Two of these turn a vertical shaft's motion into a horizontal axle's at 1:1, inside the wheel turret of a floor robot; 400,000 a year. The axes cross at a right angle, and that crossing is the datum. Each shaft has a knurled seat 3 mm across, which begins 4.2 mm from the crossing at a shoulder of 4.2 mm diameter and runs outward. Bearing faces stand at least 9.6 mm from the crossing, and there is about 10 mm of room round each axis. The pair runs at 127 rpm with 25 mN m, and sees 99 mN m if everything jams. It is greased once, and fine dust gets in.

A ratio of 1:1 lets one gear serve on both shafts, so one mould makes all 400,000. Greased acetal will run on itself at this light load, and it moulds accurately.

Sixteen teeth of module 0.75 give a pitch diameter of 12 mm. At the middle of the teeth, 5.1 mm from the axis, 25 mN m make 4.9 N. On a face 2.5 mm wide that is about 4.9 / (2.5 x 0.64 x 0.33) = 9 MPa in bending, and some 37 MPa in a full jam, which acetal bears for a short time.

The front face lies 4.2 mm from the crossing and stops on the shaft's shoulder, so pressing it home also sets the mesh. A hub runs back to 9.4 mm, at least 0.2 mm short of the bearing face, and gives 5.2 mm of bore. This is 2.92 mm wide, for a firm press on the knurl. The teeth draw straight toward the crossing.

CAD program (build123d, mm):

```python
"""Mitre gear."""

from functools import cache
from math import acos, cos, degrees, pi, radians, sin, sqrt, tan
from build123d import *

DRAFT = 0.6
LEAD_IN = 0.3
SIDES = (1, -1)
PRESSURE = 20
BACKLASH = 0.08
Z_BEVEL, BEVEL_MODULE, BEVEL_FRONT, BEVEL_BACK, BEVEL_HUB = 16, 0.75, 4.2, 8.6, 9.4
MITRE_SEAT = 3
PRESS = 0.04


def slope(height, angle=DRAFT):
    return height * tan(radians(angle))


def polar(radius, angle, centre=(0, 0)):
    return centre[0] + radius * cos(radians(angle)), centre[1] + radius * sin(radians(angle))


def polygon(points, radius=0, grow=0):
    with BuildSketch() as plan:
        with BuildLine():
            Polyline(*points, close=True)
        make_face()
        if radius:
            fillet(plan.vertices(), radius)
        if grow:
            offset(amount=grow, kind=Kind.INTERSECTION)
    return plan.face()


def flank(count, shift, module, addendum=0.9):
    """Radius and half angle of an involute tooth at its root, base, middle and tip."""
    pitch, angle = module * count / 2, radians(PRESSURE)
    base, root, tip = pitch * cos(angle), pitch - module * (1.25 - shift), pitch + module * (addendum + shift)
    involute = lambda a: tan(a) - a
    half = lambda r: degrees((pi / 2 + 2 * shift * tan(angle) - BACKLASH / 2 / module) / count + involute(angle) - involute(acos(min(base / r, 1))))
    start = max(base, root + 0.1)
    return [(r, half(r)) for r in (root, start, (start + tip) / 2, tip)]


ADD = Mode.ADD
CUT = Mode.SUBTRACT


def spun(profile):
    """A profile of (radius, z) revolved about z."""
    return Solid.revolve(Plane.XZ * polygon(profile), 360, Axis.Z)


def turned(profile, mode=ADD):
    add(spun(profile), mode=mode)


def bore(diameter, mouth, end, draft=0):
    """A hole with a lead-in at its mouth and the diameter at its end. Press seats have no draft."""
    into = LEAD_IN if end > mouth else -LEAD_IN
    r = diameter / 2 + slope(abs(end - mouth), draft)
    turned([(0, mouth), (r + LEAD_IN, mouth), (r, mouth + into), (diameter / 2, end), (0, end)], CUT)


@cache
def make_mitre_gear():
    """Built about the apex of its pitch cone."""
    pitch = BEVEL_MODULE * Z_BEVEL / 2
    cone, spur = pitch * sqrt(2), Z_BEVEL * sqrt(2)
    rows = flank(spur, 0, BEVEL_MODULE)
    rows[0] = (rows[0][0], rows[0][1] + 0.6)
    back_cone = Plane(origin=(0, 0, 2 * pitch), x_dir=(1, 0, -1), z_dir=(1, 0, 1))
    left, right = ([polar(r, s * (180 / spur - half)) for r, half in rows] for s in SIDES)
    with BuildSketch(back_cone) as gap:
        with BuildLine():
            Polyline(left[1], left[0], right[0], right[1])
            ThreePointArc(*right[1:])
            Polyline(right[3], (cone + 1.4, right[3][1] - 0.3), (cone + 1.4, left[3][1] + 0.3), left[3])
            ThreePointArc(*left[:0:-1])
        make_face()
    cutter = Solid.make_loft([gap.sketch.face().outer_wire().transform_geometry(Matrix([[f, 0, 0, 0], [0, f, 0, 0], [0, 0, f, 0]])) for f in (0.5, 1.3)], ruled=True)
    rise = 0.9 * BEVEL_MODULE / sqrt(2)
    tip_r, tip_z = pitch + rise, pitch - rise
    with BuildPart() as gear:
        turned([(0, BEVEL_FRONT), (BEVEL_FRONT * tip_r / tip_z, BEVEL_FRONT), (tip_r, tip_z), (tip_r + 0.05, BEVEL_BACK), (4.7, BEVEL_BACK), (4.4, 7),
                (3.2, 7), (3, BEVEL_HUB), (0, BEVEL_HUB)])
        with PolarLocations(0, Z_BEVEL):
            add(cutter, mode=CUT)
        bore(MITRE_SEAT - 2 * PRESS, BEVEL_FRONT, BEVEL_HUB)
    return gear.part


result = make_mitre_gear()
```
